The drive end of a driverless warehouse truck needs a cover that comes off in one piece for service. Heights are from the floor, depths forward from the rear face of the steel back wall.

- Back wall: top at 1,229 mm.
- Steel skirt, whose outline the cover continues: 886 mm wide at the back, sides leaning in by 1°, front bowed to a radius of 1,230 mm at 460 mm depth, corners 65 mm. Its upper edge is at 219 mm.
- Steel side walls rise to 1,030 mm and reach 257 mm forward, with a 45 mm upper corner. The cover must not rub on them.
- A control panel shows through an opening of 470 × 266 mm and is read by a standing person.
- A light strip shows through a slot of 750 × 24 mm at 315 mm.
- Six blocks glued inside hold the cover: four are screwed to the back wall, and two stand on pins in the steel deck.
- Two 8 mm snap-in blanking plugs sit in the top, 119 mm forward, and 316 and 358 mm left of the middle as seen from the front.
- Rental use: knocks and frequent cleaning.
- 150 a year, without injection moulds.

At 150 a year and without an injection mould, a shell this large is vacuum-formed from ABS. The tool's opening measures 0.9 m² and its inside about 2.2 m², so the sheet starts 10 mm thick to leave a wall of about 4 mm. It takes knocks and has no seams to clean. Forming sets the shape: the shell is open at the back and below, and its sides and top lean in by 1° toward the front, so it leaves a hollow tool. The rim is rounded by 25 mm, since the sheet would thin in a sharp corner.

The top stands at about 1,235 mm and so covers the back wall. From 144 mm forward it slopes down at 40°, which turns the panel toward a standing reader.

The rest is routed after forming: the panel's opening, the light's slot, and the lower edge with the cut-outs for the side walls. Along the skirt and the side walls the edge keeps 2 mm from the steel, so the cover doesn't rub. Two 8 mm holes in the top are also drilled.

The part in FreeCAD (millimetres):

```python
"""Hood. z is the height above the floor; y = 0 is the rear face of the back wall, and the front faces -y."""

import math
import FreeCAD as App
import Part
from FreeCAD import Vector


def cos(angle):
    return math.cos(math.radians(angle))


def tan(angle):
    return math.tan(math.radians(angle))


HALF_WIDTH, NOSE_Y = 443, -460
BOW_R, BOW_ANGLE, CORNER_R = 1230, 18, 65
BOW_Y = NOSE_Y + BOW_R
DRAFT = 1  # sides and top lean in toward the nose, so that the hood leaves its tool
SEAM = 2
HOOD_WALL, HOOD_TOP, KNEE_Y, SLOPE = 4, 1234, -144, 40
HOOD_EDGE_R, KNEE_R, HEM_R = 25, 45, 20
DESK = App.Placement(Vector(0, KNEE_Y, HOOD_TOP), App.Rotation(Vector(1, 0, 0), SLOPE))
RECESS_W = 470
RECESS_H = 266
RECESS_S = -180
RECESS_R = 5
FRAME = DESK * App.Placement(Vector(0, RECESS_S, -HOOD_WALL), App.Rotation())
LIGHT_Z = 315
LIGHT_L = 750
LIGHT_H = 24
HOOD_TOP_FACE = App.Placement(Vector(0, KNEE_Y, HOOD_TOP), App.Rotation(Vector(1, 0, 0), DRAFT))
HOOD_PLUGS, HOOD_PLUG_D = [(-358, 25), (-316, 25)], 8
SKIRT_FOOT = 45
SKIRT_TOP = 219
WALL_Y, WALL_TOP, WALL_R = -257, 1030, 45
TAIL_Y = 33
TAIL_TOP = 167
HEM_Z = SKIRT_TOP + SEAM
VENT_Z = 790


def wall_x(y, inset=0):
    return HALF_WIDTH - inset / cos(DRAFT) + y * tan(DRAFT)


def round_off(corners):
    """A flat face from its corners, each a point and the radius that rounds it (0 for a sharp one)."""
    edges, ends = [], []
    for i, (point, radius) in enumerate(corners):
        if not radius:
            ends.append((point, point))
            continue
        a = (corners[i - 1][0] - point).normalize()
        b = (corners[(i + 1) % len(corners)][0] - point).normalize()
        half = a.getAngle(b) / 2
        reach = radius / math.tan(half)
        middle = point + (a + b).normalize() * (radius / math.sin(half) - radius)
        ends.append((point + a * reach, point + b * reach))
        edges.append((i, middle))
    middles = dict(edges)
    edges = []
    for i, (start, end) in enumerate(ends):
        if i in middles:
            edges.append(Part.Arc(start, middles[i], end).toShape())
        edges.append(Part.LineSegment(end, ends[(i + 1) % len(ends)][0]).toShape())
    return Part.Face(Part.Wire(edges))


def across(corners):
    """A profile seen from the side, with corners (y, z, radius), as a solid right across the hood."""
    face = round_off([(Vector(-2 * HALF_WIDTH, y, z), r) for y, z, r in corners])
    return face.extrude(Vector(4 * HALF_WIDTH, 0, 0))


def plan(inset, back, z):
    """The body's outline seen from above, so far inside its skin, back to y = back."""
    apex = BOW_Y - (BOW_R - inset) / cos(BOW_ANGLE)
    x = wall_x(apex, inset) / (1 - tan(BOW_ANGLE) * tan(DRAFT))
    y = apex + x * tan(BOW_ANGLE)
    return round_off([
        (Vector(0, apex, z), BOW_R - inset),
        (Vector(x, y, z), CORNER_R - inset),
        (Vector(wall_x(back, inset), back, z), 0),
        (Vector(-wall_x(back, inset), back, z), 0),
        (Vector(-x, y, z), CORNER_R - inset),
    ])


def hood_body(inset, back, foot):
    """The hood as a solid, so far inside its skin."""
    body = plan(inset, back, foot).extrude(Vector(0, 0, HOOD_TOP))
    top = HOOD_TOP - inset / cos(DRAFT)
    desk = HOOD_TOP - inset / cos(SLOPE)
    knee = (top - desk) / (tan(SLOPE) - tan(DRAFT))
    side = across([
        (200, 0, 0),
        (200, top + (200 - KNEE_Y) * tan(DRAFT), 0),
        (KNEE_Y + knee, top + knee * tan(DRAFT), KNEE_R - inset),
        (-600, desk - (600 + KNEE_Y) * tan(SLOPE), 0),
        (-600, 0, 0),
    ])
    body = body.common(side).removeSplitter()
    rim = [e for e in body.Edges if e.BoundBox.ZMin > VENT_Z
           and not (isinstance(e.Curve, Part.Line) and abs(e.CenterOfMass.x) < 1)]
    return body.makeFillet(HOOD_EDGE_R - inset, rim)


def side_wall(gap):
    """Skirt and side wall seen from the side, grown by gap."""
    front, top, hem = WALL_Y - gap, WALL_TOP + gap, SKIRT_TOP + gap
    return across([
        (-600, SKIRT_FOOT, 0),
        (TAIL_Y, SKIRT_FOOT, 0),
        (TAIL_Y, TAIL_TOP, 0),
        (gap, TAIL_TOP, 0),
        (gap, top, 0),
        (front, top, WALL_R + gap),
        (front, hem, HEM_R + SEAM - gap),
        (-600, hem, 0),
    ])


def recess():
    x, y, z = RECESS_W / 2, RECESS_H / 2, -2 * HOOD_WALL
    face = round_off([(Vector(*p, z), RECESS_R) for p in [(-x, -y), (x, -y), (x, y), (-x, y)]])
    return face.extrude(Vector(0, 0, 4 * HOOD_WALL)).transformed(FRAME.toMatrix())


def light_slot():
    r = LIGHT_H / 2
    x = LIGHT_L / 2 - r
    low, high = LIGHT_Z - r, LIGHT_Z + r
    outline = Part.Wire([
        Part.LineSegment(Vector(-x, 0, low), Vector(x, 0, low)).toShape(),
        Part.Arc(Vector(x, 0, low), Vector(x + r, 0, LIGHT_Z), Vector(x, 0, high)).toShape(),
        Part.LineSegment(Vector(x, 0, high), Vector(-x, 0, high)).toShape(),
        Part.Arc(Vector(-x, 0, high), Vector(-x - r, 0, LIGHT_Z), Vector(-x, 0, low)).toShape(),
    ])
    return Part.Face(outline).extrude(Vector(0, 2 * NOSE_Y, 0))


part = hood_body(0, 0, HEM_Z - 10)
part = part.cut(hood_body(HOOD_WALL, 10, HEM_Z - 20))
part = part.cut(side_wall(SEAM))
part = part.cut(recess())
part = part.cut(light_slot())
for x, y in HOOD_PLUGS:
    hole = Part.makeCylinder(HOOD_PLUG_D / 2, 2 * HOOD_WALL + 1, Vector(x, y, -2 * HOOD_WALL))
    part = part.cut(hole.transformed(HOOD_TOP_FACE.toMatrix()))

result = part.removeSplitter()
Part.show(result)
```
